The robot rolls on two thin wheels, and this is the body of one. It has to run true on the motor shaft and hold a ring tyre.

From the hub's outer face: the shaft, 11.98 mm, stands out 6 mm. The hub's flange is 44 mm across, with eight M3 threads on a 34 mm circle. A recess in that face, 20 mm wide and 1.1 deep, gives room to a circlip that sits in a groove of the shaft. The circlip keeps the hub from sliding off. The wheel has to shut it in, so that hub and wheel can't slide inward either. The tyre is an O-ring of 5 mm cord, 180 mm inside when free, and must roll at 202 mm diameter.

Each wheel carries 55 N. Jammed, it sees up to 4.4 Nm before the tyre slips. The robot is lifted by hand, so weight counts. Dry indoor floors. Make 100 a year.

Running true depends on bore, rim and groove sharing one axis. A laser-cut blank of 6.35 mm 6061 plate therefore has all three milled in one set-up.

The 12 mm bore centres the disc on the shaft itself. Round it, the flat inner face closes the circlip's recess. Eight 3.4 mm holes match the hub's threads.

A tyre with 5 mm cord rolling at 202 mm needs a groove root of 192 mm. That stretches the ring by 7% from its free 180 mm. The groove is 4.7 mm wide, a little narrower than the cord, so it also grips the sides. The rim ends at 197 mm, halfway up the cord.

Six 50 mm windows on a 114 mm circle take out about 200 g. The six spokes between them are 7 mm wide at the narrowest. At 4.4 Nm each carries 4.4 / 0.057 / 6 = 13 N.

CAD program (FreeCAD, mm):

```python
"""Wheel disc."""

import math
import FreeCAD as App
import Part
from FreeCAD import Vector

M3_FREE = 3.4
LEAD_IN = 0.5
WHEEL_D = 202
WHEEL_T = 6.35
TYRE_CORD, TYRE_GROOVE = 5, 4.7
DISC_D, GROOVE_D = WHEEL_D - TYRE_CORD, WHEEL_D - 2 * TYRE_CORD
WINDOWS, WINDOW_D, WINDOW_CIRCLE, WINDOW_START = 6, 50, 114, 30
HUB_HOLES = 8
HUB_CIRCLE = 34
HUB_SINK_D = 4.4
HUB_BORE = 12


def chamfered(corners):
    """A closed outline of (r, z) corners; a third number chamfers that corner."""
    points = []
    for k, (r, z, *size) in enumerate(corners):
        for r2, z2, *_ in (corners[k - 1], corners[(k + 1) % len(corners)]) if size else ():
            part = size[0] / math.dist((r, z), (r2, z2))
            points.append((r + (r2 - r) * part, z + (z2 - z) * part))
        points += [] if size else [(r, z)]
    return points


def half_section(corners):
    """The half section of a turned piece, to revolve about z."""
    points = [Vector(r, 0, z) for r, z in chamfered(corners)]
    return Part.Face(Part.makePolygon(points + points[:1]))


land = (WHEEL_T - TYRE_GROOVE) / 2
disc = half_section([(HUB_BORE / 2, 0, LEAD_IN), (DISC_D / 2, 0), (DISC_D / 2, land), (GROOVE_D / 2, land), (GROOVE_D / 2, WHEEL_T - land),
                     (DISC_D / 2, WHEEL_T - land), (DISC_D / 2, WHEEL_T), (HUB_BORE / 2, WHEEL_T)]).revolve(Vector(0, 0, 0), Vector(0, 0, 1), 360)

holes = []
for k in range(WINDOWS):
    angle = math.radians(WINDOW_START + k * 360 / WINDOWS)
    x, y = WINDOW_CIRCLE / 2 * math.cos(angle), WINDOW_CIRCLE / 2 * math.sin(angle)
    holes.append(Part.makeCylinder(WINDOW_D / 2, WHEEL_T + 2, Vector(x, y, -1)))

sink_depth = (HUB_SINK_D - M3_FREE) / 2  # 90 degree countersink
for k in range(HUB_HOLES):
    angle = math.radians(k * 360 / HUB_HOLES)
    x, y = HUB_CIRCLE / 2 * math.cos(angle), HUB_CIRCLE / 2 * math.sin(angle)
    holes.append(Part.makeCylinder(M3_FREE / 2, WHEEL_T + 2, Vector(x, y, -1)))
    holes.append(Part.makeCone(M3_FREE / 2, HUB_SINK_D / 2, sink_depth, Vector(x, y, WHEEL_T - sink_depth)))

result = disc.cut(holes).removeSplitter()
Part.show(result)
```
